- Tread block for a robot that drives on wet solar glass: it must grip, spread the load and leave the glass unmarked.
- It sits on the flat back of a TPU timing belt, 120 mm wide. Blocks repeat every 50 mm, each centred over a tooth; the teeth are 10 mm apart.
- The belt runs round wheels with its back at 84 mm radius. The glass is 100 mm below the wheel axis.
- Load: about 40 N per block on flat glass, perhaps 230 N on one block at a panel's edge; drive pull up to 544 N a track, which a single block may briefly take.
- Sun, rain and purified water.
- Needed: 3,500 a year.

Soft TPU of 55 Shore A grips glass without scratching it and can be welded to a belt of the same family. The section is constant across the track, so blocks are cut 120 mm long from an extruded profile, 420 m a year.

The block is 16 mm high, which fills the space from belt to glass. It is 42 mm wide at the belt side and 38 mm at the tread, so neighbours stand 8 mm apart on the straight.

Only a foot 10 mm wide and 0.8 mm high is welded down. The belt can then curve away beneath the block, which stays flat round the wheels. If one block takes the whole 544 N, the weld sees 544 / (10 × 120) = 0.45 MPa in shear. The pull acts at the tread, 16 mm from the weld, so it also tips the block: the foot alone would see 544 × 16 × 6 / (120 × 10²) = 4.4 MPa of tension at one edge. The overhang relieves it once it has closed its 0.8 mm gap and rests on the belt, but peeling at that edge, not shear, decides whether the weld holds. A welded sample must therefore hold 544 N, pulled along the belt at the tread, before belts are made.

Two cells, 13 × 10 mm, run through the length. They leave a 3 mm tread skin that gives and lies down on the glass.

CAD program (CadQuery, mm):

```python
"""Track pad."""

import cadquery as cq

TRACK_W = 120
PAD_L = 42
PAD_H = 16
PAD_FOOT = (10, 0.8)  # TPU of 55 Shore A, welded over one tooth, so that the pad stays flat round the wheels

foot, lift = PAD_FOOT
side = [(foot / 2, 0), (foot / 2, lift), (PAD_L / 2, lift), (PAD_L / 2 - 2, PAD_H)]
pad = (
    cq.Workplane("XY", origin=(0, 0, -TRACK_W / 2))
    .polyline(side + [(-x, y) for x, y in side[::-1]])
    .close()
    .extrude(TRACK_W)
    .edges("|Z and >Y")
    .fillet(3)
)
cells = (  # cells that let it lie on the glass
    cq.Workplane("XY", origin=(0, PAD_H / 2, -TRACK_W / 2))
    .rarray(PAD_L / 2, 1, 2, 1)
    .rect(13, 10)
    .extrude(TRACK_W)
    .edges("|Z")
    .fillet(2)
)

result = pad.cut(cells)
```
